A cabinet 570 mm wide, 200 deep and 740 high holds a cutting machine's electrics and gas controls, 45 kg in all; this piece forms its front and sides between a welded floor and lid. From the foot of the front's middle, two brackets carry it, each by four M8 bolts at ±17 and ±57 mm around x = -111 and 225, height 80, with a steel plate behind the bolts. Cables enter by the left bracket at heights 50 and 110. Inside the front, six pressed-in M4 standoffs in 7.1 mm holes carry the electrics' mounting plate: at x = -243 and 145, height 36; -60, height 180; 150, height 270; -198 and -76, height 399. The front shows three 63 mm gauges at height 505 and three regulators with M30 necks at 660, at x = -145, 15 and 175. On the left side are an 80 mm fan, 120 mm back at height 330, and a 22 mm switch, 130 back at 170; the upper room there needs vents. Hoses leave on the right, 62 and 135 mm back, at height 110. Dusty shop; 60 a year.

Three walls full of openings are cheapest as one sheet. All the holes are laser-cut flat, and two folds then make a U that is open at the back for fitting out. No seam crosses the front. The sheet is DC01, 2 mm thick, 736 mm high between floor and lid, and powder-coated after welding.

The load on the brackets is mild. With the weight 100 mm out, 450 N x 100 mm = 45 N m; across bolt rows 114 mm apart, each of the four upper bolts pulls with about 100 N. The plates behind the bolts spread that over the thin sheet.

Hole edges stay at least 37 mm from the folds, so folding does not distort them. The cable openings are 47 mm and the hose openings 50 mm. Six slots of 60 x 5 mm, high on the left, vent the upper room.

The part in CadQuery (millimetres):

```python
"""Cabinet body. Heights count from the cabinet's foot, 2 mm below this sheet's lower edge."""

import math
import cadquery as cq

CLEAR = {3: 3.4, 4: 4.5, 5: 5.5, 6: 6.6, 8: 9, 10: 11, 12: 13.5, 16: 17.5}  # clearance holes, ISO 273
CABLE_HOLE, BUSH_HOLE = 50, 40  # holes for snap-in bushes: the hoses' in this sheet, the cables' in the steel plate behind it
BEAM_Z = 740
ARM_XS = (-2096, -1760)
ARM_Z = -45
ARM_PORTS = (-30, 30)
ARM_BOLTS = [(x, z) for x in (-17, 17) for z in (-57, 57)]
SHEET_T = 2
BUTTON_HOLE = 22.3
CABINET_X = -1985
CABINET_Z = 615
CABINET_W = 570
CABINET_D = 200
CABINET_H = 740
GAS_XS = (-145, 15, 175)
GAUGE_Z = 505
REGULATOR_Z = 660
HOSE_PORTS = [(62, 110), (135, 110)]
PANEL_STUDS = [(-243, 36), (145, 36), (-198, 399), (-76, 399), (150, 270), (-60, 180)]
MAIN_SWITCH_AT = (130, 170)
FAN_AT, FAN_HOLES = (120, 330), [(y, z) for y in (-35.75, 35.75) for z in (-35.75, 35.75)]  # 80 mm fan
FAN_BORE = 76


def on_circle(d, count=4, start=45, centre=(0, 0)):
    turns = [math.radians(start + k * 360 / count) for k in range(count)]
    return [(centre[0] + d / 2 * math.cos(a), centre[1] + d / 2 * math.sin(a)) for a in turns]


def shifted(points, by):
    return [tuple(a + b for a, b in zip(p, by)) for p in points]


CABINET_ARMS = [(x - CABINET_X, BEAM_Z + ARM_Z - CABINET_Z) for x in ARM_XS]
CABINET_BOLTS = [p for at in CABINET_ARMS for p in shifted(ARM_BOLTS, at)]
CABINET_PORTS = shifted([(0, z) for z in ARM_PORTS], CABINET_ARMS[0])  # cables enter by the left bracket only
GAUGE_SCREWS = [p for x in GAS_XS for p in on_circle(75, 3, 90, (x, GAUGE_Z))]
CABINET_IN = CABINET_W / 2 - SHEET_T

half = CABINET_W / 2
height = CABINET_H - 2 * SHEET_T

# The bent sheet: a back and two sides, bent to an inner radius of 2
cavity = (
    cq.Workplane("XY", origin=(0, SHEET_T, SHEET_T))
    .box(2 * CABINET_IN, CABINET_D - SHEET_T, height, centered=(True, False, False))
    .edges("|Z and <Y")
    .fillet(2)
)
body = (
    cq.Workplane("XY", origin=(0, 0, SHEET_T))
    .box(CABINET_W, CABINET_D, height, centered=(True, False, False))
    .edges("|Z and <Y")
    .fillet(2 + SHEET_T)
    .cut(cavity)
)

# Holes in the back, drawn in x, z
back = cq.Workplane("XZ")
body = (
    body.copyWorkplane(back)
    .pushPoints(CABINET_BOLTS)
    .hole(CLEAR[8], SHEET_T)
    .copyWorkplane(back)
    .pushPoints(CABINET_PORTS)
    .hole(BUSH_HOLE + 7, SHEET_T)
    .copyWorkplane(back)
    .pushPoints([(x, GAUGE_Z) for x in GAS_XS])
    .hole(64, SHEET_T)
    .copyWorkplane(back)
    .pushPoints(GAUGE_SCREWS)
    .hole(CLEAR[3], SHEET_T)
    .copyWorkplane(back)
    .pushPoints([(x, REGULATOR_Z) for x in GAS_XS])
    .hole(30.5, SHEET_T)
    .copyWorkplane(back)
    .pushPoints(PANEL_STUDS)
    .hole(7.1, SHEET_T)
)

# Holes and vents in the sides, drawn in y, z
left = cq.Workplane("YZ", origin=(-CABINET_IN, 0, 0))
right = cq.Workplane("YZ", origin=(half, 0, 0))
body = (
    body.copyWorkplane(left)
    .pushPoints([MAIN_SWITCH_AT])
    .hole(BUTTON_HOLE, SHEET_T)
    .copyWorkplane(right)
    .pushPoints(HOSE_PORTS)
    .hole(CABLE_HOLE, SHEET_T)
    .copyWorkplane(left)
    .pushPoints(shifted(FAN_HOLES, FAN_AT))
    .hole(CLEAR[4], SHEET_T)
    .copyWorkplane(left)
    .pushPoints([FAN_AT])
    .hole(FAN_BORE, SHEET_T)
    .copyWorkplane(left)
    .pushPoints([(CABINET_D / 2, CABINET_H - 30 - 16 * k) for k in range(6)])
    .slot2D(60, 5)
    .cutBlind(-SHEET_T)
)

result = body
```
